The mast of a hanging glass lifter connects the hoist's hook to the tilting links. Design its main member. Heights are from its lower end.

- Eye plates are welded to its two sides near the top. They hold the hook's pin at 548 mm, 95 mm behind the member's centre line, and must stand 80 mm apart.
- Foot plates are welded to the same two sides, up to 137 mm. They hold the links' pins and are also 80 mm apart.
- One of these pins, 20 mm thick, crosses from side to side at 112 mm, on the centre line. It turns and must not touch.
- The top must reach 495 mm.

The hook pulls with 9.1 kN. At the worst tilt the pull passes 195 mm from the centre line, just above the foot plates. Weather: any. We make 200 a year.

Both pairs of plates stand 80 mm apart, so a rectangular tube 80 mm wide spaces them by itself, with flat sides to weld to.

The off-centre pull decides the rest. 9.1 kN × 195 mm is 1.8 kN m just above the foot plates. An 80 × 50 × 5 mm tube has about 17,400 mm³ in that direction, which gives 102 MPa, and the direct pull adds 8. With S355 that leaves a factor of three.

The tube is sawn square at 495 mm. Its only other feature is a 24 mm hole through both sides at 112 mm, which leaves 2 mm all round the turning pin. The hole lies on the centre line, where bending stress is lowest, and the foot plates cover that part of the tube. Stock tube needs no tooling and almost no machining.

The model, in build123d:

```python
"""Mast tube."""

from build123d import *

MAST_W, MAST_D, MAST_WALL, MAST_R = 80, 50, 5, 8
MAST_Y, MAST_FOOT, MAST_TOP = -95, 178, 673
LONG_MAST = (MAST_Y, 290)
MAST_HOLE = 24


def hollow_section(plane, width, height, wall, radius):
    with BuildSketch(plane) as section:
        RectangleRounded(width, height, radius)
        RectangleRounded(width - 2 * wall, height - 2 * wall, radius - wall, mode=Mode.SUBTRACT)
    return section.sketch


def facing(origin, way):
    """The place whose Z points that way."""
    return Location(Plane(origin, z_dir=way))


with BuildPart() as tube:
    extrude(hollow_section(Plane.XY, MAST_W, MAST_D, MAST_WALL, MAST_R), amount=MAST_TOP - MAST_FOOT)
    with Locations(facing((0, 0, LONG_MAST[1] - MAST_FOOT), (1, 0, 0))):  # the long links' pin passes clear
        Hole(MAST_HOLE / 2)

result = tube.part
```
